This sheet closes the front of a carrier's rear body, facing the steering gap. Take the vehicle's middle and the sheet's front face as datum; heights are above ground.

- The load bay's side walls end against its back, with outer faces at x ±710, from 1,165 mm up. The body's top is at 2,105.
- The body's outer walls, at x ±1,250, stop 303.5 mm behind the front face, and the sheet must reach them.
- Outside x ±710 the wheel arches stay open below 1,765 mm.
- A brake hose and a cable harness are clipped to the front with M5 screws: at x ±124, heights 1,215 and 1,600, and at x ±29, height 1,600. They pull with a few newtons.

The load in the bay is lashed down and does not lean on the sheet. Mud and stones strike it. 12 a year.

With the load lashed, the sheet only closes the body and holds two light lines. 5 mm S235 is enough for that. It stands up to stones, and M5 screws find one diameter of thread in it, so no nuts are needed inside the bay.

The shape is a broad T: 1,420 mm wide between the arches, and full width above 1,765 mm. To reach the outer walls, the upper part is folded back by 45° at each end, with an 8 mm inside radius. The folds replace two separate corner plates and two upright welds on the side that faces the steering gap.

The blank is laser cut and folded. The six M5 holes are drilled and tapped after welding, when the sheet no longer moves and spatter cannot spoil the threads.

The model, in FreeCAD:

```python
"""Front wall. x is to the vehicle's right, y forward and z up from the ground; the sheet's front face is at y = 855."""

import math
import FreeCAD as App
import Part
from FreeCAD import Vector

SKIN, SKIN_R = 5, 8  # sheet and inside bend radius
BODY_X, BODY_TOP, SIDE_END, BODY_FRONT = 1250, 2105, 555, 855
ARCH_TOP = (-415, 1765)
BAY_X = 705
BEARER_H = 100
REAR_TOP = 1130
CAP_T = 15
SILL_T = 20
FLOOR_Z = REAR_TOP + CAP_T + SILL_T + BEARER_H
REAR_WAY = (110, 1070)
REAR_CLIP_Z = 1215
LOOP_X = 15
LOOP_Z = 1600
REAR_LOOP_CLIPS = [(x, LOOP_Z) for x in (REAR_WAY[0], LOOP_X)]  # x and height of the line's two upper clips on this sheet
REAR_CLIPS = [(REAR_WAY[0], REAR_CLIP_Z), *REAR_LOOP_CLIPS]
X = Vector(1, 0, 0)
Y = Vector(0, 1, 0)


def sin(angle):
    return math.sin(math.radians(angle))


def cos(angle):
    return math.cos(math.radians(angle))


def tan(angle):
    return math.tan(math.radians(angle))


def both_sides(corners):
    """A half outline and its image across the second axis."""
    return [*corners, *[(-c[0], *c[1:]) for c in reversed(corners) if c[0]]]


def bent_flange(start, angle, length, height, thickness, radius):
    """A bend to the rear and its flange, from the sheet's right edge; start is the foot of that edge on the front face."""
    axis = start - Y * (thickness + radius)

    def at(r, turn):
        return axis + Vector(r * sin(turn), r * cos(turn), 0)

    outer, inner = radius + thickness, radius
    along = Vector(cos(angle), -sin(angle), 0) * length
    a, b = at(outer, angle), at(inner, angle)
    edges = [
        Part.Arc(start, at(outer, angle / 2), a).toShape(),
        Part.LineSegment(a, a + along).toShape(),
        Part.LineSegment(a + along, b + along).toShape(),
        Part.LineSegment(b + along, b).toShape(),
        Part.Arc(b, at(inner, angle / 2), at(inner, 0)).toShape(),
        Part.LineSegment(at(inner, 0), start).toShape(),
    ]
    return Part.Face(Part.Wire(edges)).extrude(Vector(0, 0, height))


P_CLIP_HX = 14.0  # from the bundle's axis to the screw

setback = (SKIN_R + SKIN) * tan(45 / 2)
half, long, high = BODY_X - BODY_FRONT + SIDE_END - setback, (BODY_FRONT - SIDE_END) / cos(45) - setback, BODY_TOP - ARCH_TOP[1]
skirt = FLOOR_Z - BEARER_H

corners = both_sides([(BAY_X + SKIN, skirt), (BAY_X + SKIN, ARCH_TOP[1]), (half, ARCH_TOP[1]), (half, BODY_TOP)])
points = [Vector(x, BODY_FRONT, z) for x, z in corners]
front = Part.Face(Part.makePolygon(points + points[:1])).extrude(-Y * SKIN)
inside_corners = [
    e for e in front.Edges
    if abs(abs(e.CenterOfMass.x) - BAY_X - SKIN) < 1e-3 and abs(e.CenterOfMass.z - ARCH_TOP[1]) < 1e-3
]
front = front.makeFillet(5, inside_corners)

holes = [
    Part.makeCylinder(5 / 2, SKIN + 2, Vector(x, BODY_FRONT + 1, z), -Y)
    for x, z in both_sides([(x + P_CLIP_HX, z) for x, z in REAR_CLIPS])
]
front = front.cut(holes)

flange = bent_flange(Vector(half, BODY_FRONT, ARCH_TOP[1]), 45, long, high, SKIN, SKIN_R)
front = front.multiFuse([flange, flange.mirror(Vector(0, 0, 0), X)]).removeSplitter()

result = front
Part.show(result)
```
